Customers fill the water tank of a mopping robot through a round hole of 14 mm in its upright front wall, which is about 1.8 mm thick. A stopper has to close that hole against water and about 1,000 Pa of air pressure from inside, and come out by hand, with wet fingers, several times a week. With the tank in place, only 3 mm is free in front of the wall. The yearly number is 60,000.

The pressure pushes with only π × 7² × 0.001 = 0.15 N, so friction can hold the plug and no thread or catch is needed. I press it in silicone, which seals on a plain moulded edge and doesn't harden in water.

The shank is 14.4 mm across, 0.4 mm over the hole, and tapers at its tip to find its way in. It is hollow, with a 2 mm wall, so that it gives as it enters; a solid shank would need much more force. A flange 19 mm across stops it at the wall.

Both the flange and its pull tab are 1.5 mm thick, which stays within the 3 mm in front. The tab is 6 mm wide and reaches 7.5 mm past the flange, sideways along the wall, for a fingertip to peel it up. Flat on the wall all the way, it would leave a wet finger nothing to get under, so the last 5 mm of the tab are moulded further out and stand 1 mm off the wall; their face comes 1 + 1.5 = 2.5 mm out, still within the 3 mm.

The part in OpenSCAD (millimetres):

```openscad
// Fill plug.

$fn = 96;

fill_d = 14;
r = fill_d / 2;

tab_w = 6;
tab_r = 1.5;

module rounded_rect(x0, x1, y0, y1, r) {
    offset(r = r)
        offset(delta = -r)
            translate([x0, y0])
                square([x1 - x0, y1 - y0]);
}

module plug() {
    rotate_extrude()
        polygon([
            [0, 0], [r + 2.5, 0], [r + 2.5, 1.5], [r + 0.2, 1.5], [r + 0.2, 5],
            [r - 0.6, 6.5], [r - 1.8, 6.5], [r - 1.8, 1.5], [0, 1.5]
        ]);
}

// pull tab: it bends outward past the flange, and its last 5 stand 1 off the wall
module pull_tab() {
    rotate([90, 0, 0])
        linear_extrude(height = tab_w, center = true)
            polygon([
                [r, 0], [r + 3, 0], [r + 5, -1], [r + 8, -1],
                [r + 8, 0.5], [r + 5, 0.5], [r + 3, 1.5], [r, 1.5]
            ]);
    translate([0, 0, -1])
        linear_extrude(height = 1.5)
            rounded_rect(r + 5, r + 10, -tab_w / 2, tab_w / 2, tab_r);
}

union() {
    plug();
    pull_tab();
}
```
